A flat glass closes an underwater lamp. Design the screwed ring that holds this glass down on its O-ring.

Heights are from the shoulder of the lamp's body, which is 36 mm across:
- Body thread: M32 x 1, external, from 2 to 7 mm.
- Glass: 30 mm across. Once seated it lies from 8.2 to 12.2 mm, on a solid land inside an O-ring.
- The ring must press the glass fully home, or the O-ring is not squeezed.
- Light needs a clear opening of at least 20 mm.

At 150 m the water pushes the glass inward, away from the ring, so the ring itself only works against the O-ring. It is tightened by hand and stays in sea water, on an aluminium body. Yearly need: 180.

The ring has to bottom on the glass and nowhere else. So its lower edge stops 0.3 mm above the body's shoulder.

I turn it from aluminium bar, the same metal as the body, so the joint makes no galvanic pair. Left bare, though, the two threads can gall, and sea water between them can corrode them fast. So the ring is anodised after turning, 0.015 mm thick, and its thread is packed with silicone grease whenever it is fitted. The coat grows some 0.005 mm out of each flank, which closes the thread's pitch diameter by 0.02 mm, so I cut the thread that much wider. I ask the body's designer for the same coat, on a thread cut 0.02 mm smaller. Thread and glass seat are cut in one chucking. The lip then lies square to the thread and presses the glass evenly.

The outside matches the body's 36 mm. Wet or greasy fingers slip on a smooth ring, so a straight knurl of 1 mm pitch runs along the whole outside. Its 113 grooves are 0.4 mm deep, which leaves 1.6 mm of wall outside the thread and 1.4 mm at the thread's run-out. I turn the bar to 35.7 mm, and rolling raises the ridges to 36 mm. The knurl is rolled before the bore is cut, so that the thin wall stays round. The ring meets all 5 mm of the body's thread. Above it, a groove 2 mm long and 32.4 mm across lets the threading tool run out.

A bore of 30.3 mm centres the glass. The lip is 1.8 mm thick and opens to 24 mm, so it covers 3 mm of the glass's rim all round and leaves more than the 20 mm asked.

CAD program (CadQuery, mm):

```python
"""Lamp bezel. Z = 0 is the back of the lamp's body, 16 mm below the shoulder that the brief measures from."""

import cadquery as cq

LAMP_D = 36
LAMP_SHOULDER = 16
LAMP_NOSE = 23
LAMP_L = 30
LAMP_THREAD = 32  # pitch diameter cut 0.02 wide, for the anodic coat
LAMP_LAND_H = 1.2
LAMP_MOUTH = 24
WINDOW_D = 30
WINDOW_T = 4
RELIEF = 2  # thread run-out
KNURL_GROOVES, KNURL_DEPTH = 113, 0.4  # straight, 1 mm pitch, for wet fingers


def half_section(*corners):
    """The half section of a round piece from (diameter, z)."""
    return cq.Workplane("XZ").polyline([(d / 2, z) for d, z in corners]).close()


WINDOW_Z = LAMP_NOSE + LAMP_LAND_H
BEZEL_Z = LAMP_SHOULDER + 0.3  # the bezel seats on the window
BEZEL_RELIEF, BEZEL_SEAT = LAMP_THREAD + 0.4, WINDOW_D + 0.3

relief, seat, lip = BEZEL_RELIEF, BEZEL_SEAT, WINDOW_Z + WINDOW_T
bezel = half_section(
    (LAMP_THREAD, BEZEL_Z),
    (LAMP_D, BEZEL_Z),
    (LAMP_D, LAMP_L - 1),
    (LAMP_D - 2, LAMP_L),
    (LAMP_MOUTH, LAMP_L),
    (LAMP_MOUTH, lip),
    (seat, lip),
    (seat, LAMP_NOSE + RELIEF),
    (relief, LAMP_NOSE + RELIEF),
    (relief, LAMP_NOSE),
    (LAMP_THREAD, LAMP_NOSE),
).revolve(360, (0, 0, 0), (0, 1, 0))

knurl = (
    cq.Workplane("XY")
    .polarArray(LAMP_D / 2, 180 / KNURL_GROOVES, 360, KNURL_GROOVES)
    .polygon(4, 2 * KNURL_DEPTH)
    .extrude(LAMP_L)
)

result = bezel.cut(knurl)
```
